Two speakers give a robot's spoken prompts through grilles in its body. Each needs a holder on the steel deck below.

- Speaker: 52 mm square frame, 50 g, fitted from the front. Its four M3 screws are on a 42 mm square; the basket behind the frame is 45 across.
- The speaker's centre is 74 above the deck. Its frame's back face is the datum plane.
- Deck: two M4 threads, 32 apart, 18 behind that plane. They are reached from above.
- Behind that plane, the lowest 40 above the deck are free.
- The body shell is lowered over it later, so the holder must stand by itself.
- Dry; vibration from driving and sound.
- 1,600 a year.

An L folded from 2 mm steel does the whole job: an upright face for the speaker and a foot for the deck. The speaker weighs only 50 g, so stiffness against rattling and enough thickness for clinch nuts matter more than strength.

The face is 52 wide, like the speaker. A 46 hole clears the 45 basket. Four M3 clinch nuts on the 42 square leave about 4.6 mm of steel toward that hole and 2.9 toward the sides. They let the speaker be screwed on from the front, with no nut to hold behind. The face ends 30 above the speaker's centre, beyond the upper nuts.

The foot runs 28 back, flat on the deck, and its two 4.5 holes lie where a driver reaches them from above. Laser cutting and one fold need no special tool. Tumbling takes off the burrs before zinc plating.

CAD program (CadQuery, mm):

```python
"""Speaker bracket. The origin is the speaker's centre on the datum plane; y is up, and z points out to the front."""

import cadquery as cq

CLEAR = {3: 3.4, 4: 4.5, 5: 5.5, 6: 6.6}  # ISO 273 clearance holes
CLINCH = {3: 4.2, 4: 5.4, 5: 6.4, 6: 8.7}  # holes for self-clinching nuts and standoffs
SLOT_Z = 284
SLOT_H = 26
DECK_T = 4
DECK_Z = SLOT_Z + SLOT_H + DECK_T
SHEET = 2
GRILLE_Z = 388
SPEAKER_CUT = 48
SPEAKER_PITCH = 42

SPEAKER_FEET = [(x, -18) for x in (-16, 16)]  # along the bracket, and inward from its face

low = DECK_Z - GRILLE_Z

# the folded sheet, bent with an inside radius of one thickness
bracket = (
    cq.Workplane("YZ")
    .polyline([(30, 0), (low, 0), (low, -28), (low + SHEET, -28), (low + SHEET, -SHEET), (30, -SHEET)])
    .close()
    .extrude(26, both=True)
    .edges(cq.selectors.NearestToPointSelector((0, low + SHEET, -SHEET)))
    .fillet(SHEET)
    .edges(cq.selectors.NearestToPointSelector((0, low, 0)))
    .fillet(2 * SHEET)
)

# the speaker's opening and its clinch nuts
speaker_holes = (
    cq.Workplane("XY")
    .circle((SPEAKER_CUT - 2) / 2)
    .rarray(SPEAKER_PITCH, SPEAKER_PITCH, 2, 2)
    .circle(CLINCH[3] / 2)
    .extrude(-SHEET)
)

# the screws through the foot
foot_holes = cq.Workplane("XZ").pushPoints(SPEAKER_FEET).circle(CLEAR[4] / 2).extrude(100)

result = bracket.cut(speaker_holes).cut(foot_holes)
```
